- Carries a belt pulley's torque into the strain-wave reducer that bends a robot's wrist.
- Datum: the outer face of the outer bearing, z = 0; z runs inward.
- Outer bearing, 17 × 26 × 5 mm: z = 0 to 5.
- Seal lip for an 18 mm shaft: z = 6.2 to 10.2. Grease lies inside it.
- Wave generator, bore 8 mm with a flat 3.5 mm from the axis: z = 11 to 19, flat from 13 to 19.
- Spacer, bore 8.1 mm: z = 19 to 21.
- Inner bearing, 8 × 19 × 6 mm: z = 21 to 27.
- Pulley, with the same flatted bore: z = 0 to −10, flat from −2 to −8.
- Everything on the shaft must be held endwise.
- Peak torque 1 N m, belt pull about 50 N, 5,500 rpm.
- 4,000 a year.

The stack of neighbours sets the steps, so this is a turned shaft of C45, largest in the middle and loaded from both ends.

A 19.5 mm collar, 1 mm wide, locates the outer bearing. Its seat is ground to 17.007 mm for a light press, and the 18 mm seal land is ground too. The land ends at z = 11 and is the shoulder for the wave generator.

Both ends are 7.98 mm, so that pulley, generator and inner bearing slide on. A flat at 3.5 mm from the axis drives each end. At 1 N m the plain 8 mm section sees 10 MPa, and flat and thread leave it under 15.

An M3 thread in each end takes a screw with a washer. The shaft stops 0.2 mm short of the parts it carries, so the screws clamp the stack and not the shaft. The bearing seat stops 0.2 mm short too, at z = 0.2. A standard ring may be 0.12 mm narrow: with a seat only 0.1 mm short, the pulley could land on the seat and leave the ring unclamped. Here 0.08 mm is still left.

Plain C45 is far softer than the 55 HRC that a seal lip wants above 4 m/s. The land runs at 5 m/s, so it is induction-hardened to 55 HRC or more before it is ground, and its wear still needs a test. The two ends stay soft for their flats and threads.

The seal goes on over the land's inner end, where the 0.3 mm chamfer is too small to open the lip, and the edge can cut it. A lead-in from 16 mm would take 1.7 mm at 30°, and only 0.8 mm of land lies beyond the seal. So the seal is fitted over a thin tapered sleeve that covers the edge, and the sleeve is drawn off over the inner end before the wave generator goes on.

CAD program (build123d, mm):

```python
"""Bend input shaft. Here z runs outward, and the brief's datum lies at z = 68: the brief's z is 68 less this one."""

import math
from collections import namedtuple
from build123d import *

X, Y, Z = Vector(1, 0, 0), Vector(0, 1, 0), Vector(0, 0, 1)
Bore = namedtuple("Bore", "at out d rise fit", defaults=(False,))  # a fit is H7, with a lead-in
Pad = namedtuple("Pad", "at out w h rise r", defaults=(0,))  # r: the corner radius of a pocket; 0 is faced right across
Spigot = namedtuple("Spigot", "at out d rise around")  # a boss that is left standing on a face, which is cut out to the diameter `around`
Holes = namedtuple("Holes", "points out d depth kind pitch", defaults=("drill", 0))  # drill, tap, ream or flat
Slot = namedtuple("Slot", "start end out d depth radius", defaults=(0,))  # between two points of its floor; with a radius, anticlockwise seen from the tool
Turned = namedtuple("Turned", "start outside inside edge", defaults=((), 0.4))  # steps of (diameter, up to z), with chamfered edges


def facing(at, out):
    """The plane through `at` that looks along `out`."""
    return Plane(at, x_dir=Y if abs(Vector(out).X) > 0.9 else X, z_dir=out)


LEAD_IN = 0.5
SLIP = 0.04  # taken off a spigot that is located in an H7 bore
PRESS = 0.007  # interference of a bearing ring: shaft k5, housing M7
NIP = 0.2  # a clamped bearing ring stands proud of its seat by more than its width's tolerance
PITCH = {3: 0.5, 4: 0.7, 5: 0.8, 6: 1, 8: 1.25, 10: 1.5, 12: 1.75, 16: 2}
STUB_D, STUB_FLAT, STUB_L, HUB_L = 8, 3.5, 9.8, 10  # the flatted shaft end that takes a pulley or a wave generator
Wave = namedtuple("Wave", "od spigot pcd screws out_d out_pcd out_screws cup_d hub out_thread play")  # hub: from, to
BEND_WAVE = Wave(70, 56, 63, 12, 40, 30, 8, 47, (13, 21), 0, SLIP)
BEND_INPUT_SEAL = (18, 26, 4)
B698 = (8, 19, 6)
PRONG_Y = 68
BEND_SEAT_Y = 36
BEND_SPACER = Turned(47, [(11, 49)], [(8.1, 49)], 0.1)  # between the shaft's inner bearing and the wave generator
BEND_TAIL_Y = BEND_SPACER.start - B698[2]
BEND_SHAFT = Turned(BEND_TAIL_Y + NIP, [(STUB_D - 0.02, BEND_SEAT_Y + BEND_WAVE.hub[1]), (BEND_INPUT_SEAL[0], 62), (19.5, 63), (17 + PRESS, PRONG_Y - NIP), (STUB_D - 0.02, 77.8)], (), 0.3)  # the seal's land is induction-hardened to 55 HRC or more, then ground


def seat(at, out, turn=0):
    """The place of a piece whose z lies along `out`."""
    return facing(at, out).location * Rot(0, 0, turn)


def outline(points, inset=0):
    """A face from corners (u, v) or (u, v, radius), drawn in by `inset` all round."""
    spots = [Vector(p[0], p[1]) for p in points]
    sense = math.copysign(1, sum(a.cross(b).Z for a, b in zip(spots, spots[1:] + spots[:1])))
    turns = []
    for before, here, after, p in zip(spots[-1:] + spots[:-1], spots, spots[1:] + spots[:1], points):
        a, b = (before - here).normalized(), (after - here).normalized()
        half, middle, convex = math.acos(a.dot(b)) / 2, (a + b).normalized(), math.copysign(1, b.cross(a).Z) * sense
        here += middle * (convex * inset / math.sin(half))
        r = max(p[2] - convex * inset, 1) if len(p) > 2 else 0
        turns.append((here + a * (r / math.tan(half)), here + middle * (r / math.sin(half) - r), here + b * (r / math.tan(half))))
    edges = []
    for turn, following in zip(turns, turns[1:] + turns[:1]):
        if turn[0] != turn[2]:
            edges.append(Edge.make_three_point_arc(*turn))
        edges.append(Edge.make_line(turn[2], following[0]))
    return Face(Wire(edges))


def across(axis, level):
    """The plane square to an axis whose u and v are the other two axes in their order."""
    return {"x": Plane.YZ.offset(level), "y": Plane.XZ.offset(-level), "z": Plane.XY.offset(level)}[axis]


def slab(points, axis, start, end, edges=(0, 0), inset=0, draft=0):
    """An outline extruded along an axis, with the edges of its two ends rounded; with draft it narrows toward the end."""
    direction = {"x": X, "y": Y, "z": Z}[axis]
    foot = across(axis, start) * outline(points, inset)
    if draft:
        top = across(axis, end) * outline(points, inset + abs(end - start) * math.tan(math.radians(draft)))
        solid = Solid.make_loft([foot.outer_wire(), top.outer_wire()], ruled=True)
    else:
        solid = Solid.extrude(foot, direction * (end - start))
    for level, radius in zip((start, end), edges):
        if radius:
            solid = solid.fillet(radius, [e for e in solid.edges() if abs((e @ 0.5).dot(direction) - level) < 1e-4])
    return solid


def oblong(w, h, r, middle=(0, 0)):
    return [(middle[0] + a * w / 2, middle[1] + b * h / 2, r) for a, b in ((-1, -1), (1, -1), (1, 1), (-1, 1))]


def lump(centre, size, r):
    """A block with all its edges rounded."""
    block = Solid.make_box(*size, Plane(Vector(centre) - Vector(size) / 2))
    return block.fillet(r, block.edges()) if r else block


def spun(points, place=Location()):
    """An outline of (radius, z) revolved about z."""
    return place * Solid.revolve(Plane.XZ * outline(points), 360, Axis.Z)


def profile(piece):
    """The outer and the inner line of a turned piece as (radius, z), from its start to its end, with their chamfers."""
    lines = []
    for steps, outward in ((piece.outside, 1), (piece.inside, -1)):
        line, z = [], piece.start
        for k, (d, to) in enumerate(steps):
            rises = [outward * (d - steps[j][0]) / 2 if 0 <= j < len(steps) else 9 for j in (k - 1, k + 1)]
            if k == len(steps) - 1 and to < piece.outside[-1][1]:
                rises[1] = 0  # the floor of a blind bore
            a, b = (max(min(piece.edge, 0.8 * rise), 0) for rise in rises)
            line += [(d / 2 - outward * a, z)] * (a > 0) + [(d / 2, z + a), (d / 2, to - b)] + [(d / 2 - outward * b, to)] * (b > 0)
            z = to
        lines.append(line)
    return lines


def half_section(piece):
    """The sketch that a turned piece is revolved from."""
    outer, inner = profile(piece)
    end = outer[-1][1]
    axis = [] if inner and inner[-1][1] == end else [(0, end), (0, inner[-1][1] if inner else piece.start)]
    return Plane.XZ * outline(outer + axis + inner[::-1])


def drilled_depth(holes):
    """How deep the drill's full diameter goes under a thread or a reamed hole."""
    return holes.depth + {"tap": 1.6 * holes.pitch, "ream": 1}.get(holes.kind, 0)


def machine(*cuts):
    """Takes machined features out of the part that is being built."""
    tools = []
    for cut in cuts:
        if isinstance(cut, Bore):
            r = cut.d / 2
            mouth = [(r, cut.rise - LEAD_IN), (r + LEAD_IN + 0.1, cut.rise + 0.1), (0, cut.rise + 0.1)] if cut.fit else [(r, cut.rise), (0, cut.rise)]
            tools += [spun([(0, 0), (r, 0), *mouth], seat(cut.at, cut.out))]
        elif isinstance(cut, Spigot):
            tools += [spun([(cut.d / 2, 0), (cut.around / 2, 0), (cut.around / 2, cut.rise), (cut.d / 2, cut.rise)], seat(cut.at, cut.out))]
        elif isinstance(cut, Pad):
            tools += [seat(cut.at, cut.out) * slab([p[:3 if cut.r else 2] for p in oblong(cut.w, cut.h, cut.r)], "z", 0, cut.rise)]
        elif isinstance(cut, Slot):
            plane = facing(cut.start, cut.out)
            end = plane.to_local_coords(cut.end)
            with BuildSketch(plane, mode=Mode.PRIVATE) as slot:
                if cut.radius:
                    with BuildLine(mode=Mode.PRIVATE) as path:
                        RadiusArc((0, 0), (end.X, end.Y), -cut.radius)
                    SlotArc(path.edge(), cut.d)
                else:
                    SlotCenterPoint((end.X / 2, end.Y / 2), (0, 0), cut.d)
            tools += [Solid.extrude(slot.sketch.face(), cut.out * (cut.depth + 0.3))]
        else:
            r, pilot, deep = cut.d / 2, (cut.d - cut.pitch) / 2 - 0.1 * (cut.kind == "ream"), drilled_depth(cut)
            step = [(pilot, -cut.depth), (pilot, -deep)] if pilot < r else []
            point = 0 if cut.kind == "flat" else pilot * math.tan(math.radians(20))
            hole = spun([(0, 0.3), (r, 0.3), (r, -cut.depth), *step, (0, -deep - point)])
            tools += [seat(p, cut.out) * hole for p in cut.points]
    add(tools, mode=Mode.SUBTRACT, clean=False)


def stub_flat(start, end):
    """What is milled off a shaft end to drive its pulley or wave generator."""
    return lump((STUB_FLAT + 1, 0, (start + end) / 2), (2, STUB_D, end - start), 0)


def end_thread(z, out):
    """The M3 thread in a shaft's end."""
    return Holes([Vector(0, 0, z)], out, 3, 8, "tap", PITCH[3])


BEND_SHAFT_CUTS = [end_thread(BEND_SHAFT.start, -Z), end_thread(PRONG_Y + STUB_L, Z)]
PULLEY_FLAT, WAVE_FLAT = (PRONG_Y + 1.5, PRONG_Y + HUB_L), (BEND_SHAFT.start - 0.2, BEND_SHAFT.outside[0][1] - 1.5)

with BuildPart() as shaft:
    revolve(half_section(BEND_SHAFT), Axis.Z)
    add([stub_flat(*WAVE_FLAT), stub_flat(*PULLEY_FLAT)], mode=Mode.SUBTRACT)
    machine(*BEND_SHAFT_CUTS)

result = shaft.part
```
